On top of a driverless forklift stands a steel tube that carries its navigation scanner. This part fixes the tube to the body, so that the post comes off as one unit. Datum: the tube's centre, x forward.

- Tube: 100 long in x, 150 wide, 4 mm wall. The joined unit is washed before it is painted, and must not hold water.
- A cable duct, 40 × 80 mm, lies against the tube's front and must reach down to the body's top plate.
- Top plate: 15 mm thick, with M10 threads at x = −28 and +43, 98 mm to each side.
- Free flat surface: x −53 to +109, 170 mm to each side.
- Load: a 500 N push, 675 mm above the top plate.
- No screw heads standing up.
- Quantity: 300 a year.

A flat flange does this, laser-cut from S235. I make it 15 mm thick, so M10 countersunk heads sink in fully and a 30 mm screw still fills the top plate's thread.

The push makes 500 × 0.675 = 338 N m. Tilting forward over the front edge, the far screws have a lever of 93 mm and carry about 1.7 kN each, which is light for M10.

The plate is 240 wide and runs from x = −50, flush with the tube's back, to +65. Screws at 98 mm leave nearly 12 mm between their heads and the tube for the weld. At the front, a notch 81 mm wide lets the duct through to the top plate. A 40 mm hole in the middle drains the tube when it is washed before coating.

The part in CadQuery (millimetres):

```python
"""Post foot. The origin is the truck's, on the floor: the tube's centre stands at x = 122, y = 0, and the foot's underside lies on the top plate at z = 1350."""

import cadquery as cq

MEDIUM = 15
BODY_TOP = 1350
POST = (100, 150, 4, 8)
POST_X = 122
DUCT = (40, 80, 3, 6)
DUCT_X = POST_X + (POST[0] + DUCT[0]) / 2
POST_FOOT_Y, POST_FOOT_FRONT = 120, 187
POST_BOLTS = [(x, s * 98) for x in (94, 165) for s in (-1, 1)]
CLEAR = {3: 3.4, 4: 4.5, 5: 5.5, 6: 6.6, 8: 9, 10: 11, 12: 13.5, 16: 17.5}
FLAT_HEAD = {5: (11.2, 3), 6: (13.44, 4), 8: (17.92, 5), 10: (22.4, 6), 12: (26.88, 8), 16: (33.6, 10)}

back, duct = POST_X - POST[0] / 2, DUCT_X - DUCT[0] / 2

notch = cq.Workplane("XY", origin=(duct, 0, BODY_TOP)).box(
    POST_FOOT_FRONT - duct, DUCT[1] + 1, MEDIUM, centered=(False, True, False)
)

foot = (
    cq.Workplane("XY", origin=(back, 0, BODY_TOP))
    .box(POST_FOOT_FRONT - back, 2 * POST_FOOT_Y, MEDIUM, centered=(False, True, False))
    .edges("|Z")
    .fillet(8)
    .cut(notch)
    .faces(">Z")
    .workplane(origin=(0, 0, 0))
    .pushPoints(POST_BOLTS)
    .cskHole(CLEAR[10], FLAT_HEAD[10][0], 90)
    .pushPoints([(POST_X, 0)])
    .hole(40)  # drain
)

result = foot
```
